- Fixed gear round which a robot's steered wheel module walks itself; 400 a year.
- Datum: the steering axis, and the chassis seat above the gear as z = 0.
- A slewing bearing hangs under it: outer ring 165 across and 22 high, its top at z −4, with ten 5.5 holes on a 148 circle. The same screws reach the chassis.
- The bearing's inner part, up to 123.5 across, turns and must not be touched.
- Pinion: module 2, 20 teeth, 20°, axis 125 from the steering axis, teeth from z −6 to z −22.
- A guard with a 217 opening turns round the gear at z −3 to −5.
- Steering torque 80 N m continuous, 160 N m peak, over ±135°.
- Dust and splashes under the vehicle.

A centre distance of 125 with a 20-tooth pinion of module 2 gives 105 teeth: a pitch circle of 210 and tips at 214, which clear the guard by 1.5 mm. At peak the tooth force is 160 / 0.105 = 1.5 kN. Over the pinion's 16 mm width that bends a tooth to about 110 MPa, so plain C45 will do without hardening.

The ring is turned, drilled and hobbed. It slips over the bearing with a 165.03 bore, 18 deep, so the bearing itself centres the teeth. A 4 mm web above is clamped between bearing and chassis by the bearing's own ten screws. The web opens to 130, over 3 mm clear of the turning inner part.

Teeth are cut 0.1 mm thin for backlash. Zinc plating, masked where it must fit, keeps rust off.

The part in CadQuery (millimetres):

```python
"""Ring gear, at its height in the robot: z = 0 is the ground, and the chassis seat (the brief's z = 0) is at z = 260."""

import math
import cadquery as cq


def polar(radius, degrees):
    return radius * math.cos(math.radians(degrees)), radius * math.sin(math.radians(degrees))


CLEAR = {3: 3.4, 4: 4.5, 5: 5.5, 6: 6.6, 8: 9, 10: 11, 12: 13.5}  # ISO 273, medium
MODULE = 2
RING_TEETH = 105
BACKLASH = 0.1
SLEW_OD = 165  # outer diameter
SLEW_PITCH = 124  # rollers' circle
SLEW_N = 10  # holes in each ring
SLEW_PCO = 148  # outer ring's holes' circle
RING_Z = (238, 260)
RING_WEB = 4


def gear(teeth, span):
    """Involute teeth of 20 degrees, the first on +x."""
    pitch = MODULE * teeth / 2
    base, root, tip = pitch * math.cos(math.radians(20)), pitch - 1.25 * MODULE, pitch + MODULE
    middle = (root + tip) / 2

    def involute(r):
        a = math.acos(base / r)
        return math.degrees(math.tan(a) - a)

    def half(r):
        return 90 / teeth - math.degrees(BACKLASH / 2 / pitch) + involute(pitch) - involute(r)

    profile = cq.Workplane("XY", origin=(0, 0, span[0])).moveTo(*polar(root, -half(root)))
    for k in range(teeth):
        a = 360 * k / teeth
        profile = (
            profile.threePointArc(polar(middle, a - half(middle)), polar(tip, a - half(tip)))
            .lineTo(*polar(tip, a + half(tip)))
            .threePointArc(polar(middle, a + half(middle)), polar(root, a + half(root)))
            .lineTo(*polar(root, a + 360 / teeth - half(root)))
        )
    return profile.close().extrude(span[1] - span[0])


def make_ring_gear():
    height = RING_Z[1] - RING_Z[0]
    bottom = cq.Workplane("XY", origin=(0, 0, RING_Z[0]))
    seat = bottom.circle((SLEW_OD + 0.03) / 2).extrude(height - RING_WEB)
    bore = bottom.circle((SLEW_PITCH + 6) / 2).extrude(height)
    holes = bottom.polarArray(SLEW_PCO / 2, 0, 360, SLEW_N).circle(CLEAR[5] / 2).extrude(height)
    return gear(RING_TEETH, RING_Z).cut(seat).cut(bore).cut(holes)


result = make_ring_gear()
```
